- Stands between a grinding head's housing plate and its motor plate, and holds the two main bearings of the carrier that turns below.
- Datum: the housing plate's underside. The plate is 12 mm thick, and the motor plate's underside is at 157 mm. Both have a 160 mm bore and eight holes for M10 on a 180 mm circle.
- The bearings, type 6020 (100 × 150 × 24), lie at 0 to 24 and 86 to 110 mm. A 112 mm spacer turns between them, and a 130 mm lock nut above.
- The lower bearing is already on the carrier's shaft when the housing is lowered over it; the upper one follows from above.
- Loads: 4.5 kN upward from the lower bearing and 2 kN downward on the upper. The 85 kg motor has its centre 285 mm above the motor plate's underside, and the machine is tipped back 65 degrees.
- 150 a year.

One thick sleeve does the whole job: it lines up both bearings, spaces the plates and carries the motor. It is turned from S355 hollow bar, 199 mm outside, and both bearing seats are ground in one holding.

The seats are 150.02 mm, a sliding fit. With a press fit, someone would have to force the housing down just when gear teeth below are finding their gaps. Now it sinks by its own weight. Between the seats the bore is 140 mm, and the two 5 mm shoulders take the thrust, upward at the lower bearing and downward at the upper.

A 159.96 mm spigot at each end centres the plates, 12 mm long below and 8 mm above. Eight M10 threads, 22 mm deep, enter each end face. Tipped back, the motor makes about 215 N m at the upper end face, which adds some 600 N to the most loaded screw there. At the lower one, 145 mm further from the motor, it makes about 325 N m and adds some 900 N.

The model, in FreeCAD:

```python
"""Motor hub. Both outer rings slide in, so that the housing sinks over the carrier by its own weight while the teeth find their gaps."""

import math
import FreeCAD as App
import Part
from FreeCAD import Vector

UP = Vector(0, 0, 1)
DOWN = Vector(0, 0, -1)
PITCH = {3: 0.5, 4: 0.7, 5: 0.8, 6: 1, 8: 1.25, 10: 1.5, 12: 1.75, 16: 2}
SLIP = 0.04
SLIDING = 0.02
B6020 = (100, 150, 24)
HOUSING_Z = 258
HOUSING_T = 12
HUB_D, HUB_SPIGOT, HUB_SCREWS, HUB_SCREW_R, HUB_TOP, UPPER_BEARING_Z = 200, 160, 8, 90, 415, 344


def polar(r, angle, about=(0, 0)):
    return (about[0] + r * math.cos(math.radians(angle)), about[1] + r * math.sin(math.radians(angle)))


def ring_of(r, count, start=0):
    return [polar(r, start + 360 * k / count) for k in range(count)]


def stepped(start, outside, inside=(), lead=0.5):
    """Half the section of a turned piece, from (diameter, up to z) steps, with a lead-in at each outer corner."""
    def wall(steps):
        return [p for (d, z), low in zip(steps, (start, *(z for _, z in steps))) for p in (Vector(d / 2, low, 0), Vector(d / 2, z, 0))]
    corners, points = wall(outside) + wall(inside or [(0, outside[-1][1])])[::-1], []
    for a, b, c in zip(corners[-1:] + corners, corners, corners[1:] + corners[:1]):
        size = min(lead, 0.4 * (b - a).Length, 0.4 * (c - b).Length)
        sharp = b.x == 0 or (b - a).cross(c - b).z <= 0 or size < 0.2
        points += [b] if sharp else [b + (a - b).normalize() * size, b + (c - b).normalize() * size]
    return [Vector(p.x, 0, p.y) for p in points]


def bore(d, depth, point, way):
    """A flat hole down from a point on a face that looks that way."""
    return Part.makeCylinder(d / 2, depth, point, way * -1)


def tapped(d, depth, point, way):
    """A blind thread down from a point, over its core hole."""
    core = bore(round((d - PITCH[d]) * 20) / 20, depth + 3 * PITCH[d], point, way)
    return bore(d, depth, point, way).fuse(core).removeSplitter()


top = HUB_TOP - HOUSING_Z
section = stepped(0, [(HUB_SPIGOT - SLIP, HOUSING_T), (HUB_D - 1, top), (HUB_SPIGOT - SLIP, top + 8)], [(B6020[1] + SLIDING, B6020[2]), (B6020[1] - 10, UPPER_BEARING_Z - HOUSING_Z), (B6020[1] + SLIDING, top + 8)], 1)
hub = Part.Face(Part.makePolygon(section + section[:1])).revolve(Vector(0, 0, 0), UP, 360)
for z, way in ((HOUSING_T, DOWN), (top, UP)):
    hub = hub.cut([tapped(10, 22, Vector(x, y, z), way) for x, y in ring_of(HUB_SCREW_R, HUB_SCREWS)])

result = hub
Part.show(result)
```
